- Keeps a file of plastic caps straight along the back of a conveyor belt, and backs them while they are lined up under a tool.
- Caps: 40 mm across, 22 mm high, sliding past all day.
- Datum: the belt's surface, and the feed end, which lies 3 mm past the feeder's track.
- The feeder's rear side wall stands 1.3 mm farther back than this part's face.
- The belt's flat run ends 1,868 mm from the feed end and the conveyor's frame at 1,950 mm.
- Four 10 mm stainless rods carry it from behind, at 267, 522, 1,241 and 1,777 mm.
- A sensor looks across it 20 mm above the belt.
- Side push from the caps: under 1 N. The aligning jaw stops short of squeezing them.
- Dry hall, wiped down; 100 a year.

Caps rub along this part all day, so it should be smooth, hard and rustproof without a coating that wears. Bright flat bar in stainless 304 has that surface as bought. It only needs sawing, deburring and one edge rounded, and the stainless rods can be welded to its back.

I take 6 × 12 mm. Set 11 mm above the belt, it touches the caps at half their height, so they don't tip. Its top is then 17 mm up, 3 mm below the sensor's line.

The length is 1,901 mm, past the end of the belt's flat run and inside the frame.

Caps can arrive up to 1.3 mm behind the bar's face, and would scrape past a square sawn edge at the feed end. So the upright edge on the caps' side there has a 2 mm radius, which begins 0.7 mm behind the face of the feeder's wall and leads them in. Both ends are deburred.

The longest span is 719 mm, and there 1 N bends the bar by about 0.19 mm even if its ends turn freely. The feed end hangs 267 mm past its first rod and gives more, about 0.30 mm. That is enough for guiding, but only because the jaw doesn't press on it.

CAD program (build123d, mm):

```python
"""Rear guide.

x = 0 is the feed end, and z = 0 the bar's middle, 11 mm above the belt. The caps run along the face at y = -3.
GUIDE_X0 and GUIDE_ENDS are measured along the belt from the machine's middle; side 1 is the rear.
"""

from build123d import *

def pair(half, middle=0):
    return (middle - half, middle + half)


GUIDE = (6, 12)
GUIDE_X0 = -985
GUIDE_ENDS = {-1: 865, 1: 916}
GUIDE_R = 2  # leads in the caps, which can arrive 1.3 behind the face


def block(xs, ys, zs, mode=Mode.ADD, r=0, about=Axis.Z):
    """A cuboid between these limits, with its edges along one axis rounded."""
    solid = Solid.make_box(xs[1] - xs[0], ys[1] - ys[0], zs[1] - zs[0], Plane((xs[0], ys[0], zs[0])))
    add(solid.fillet(r, solid.edges().filter_by(about)) if r else solid, mode=mode)


side = 1

with BuildPart() as rail:
    block((0, GUIDE_ENDS[side] - GUIDE_X0), pair(GUIDE[0] / 2), pair(GUIDE[1] / 2))
    fillet(rail.edges().filter_by(Axis.Z).group_by(Axis.X)[0].sort_by(Axis.Y)[0], GUIDE_R)  # the feed end's upright edge on the caps' side; both ends are deburred

result = rail.part
```
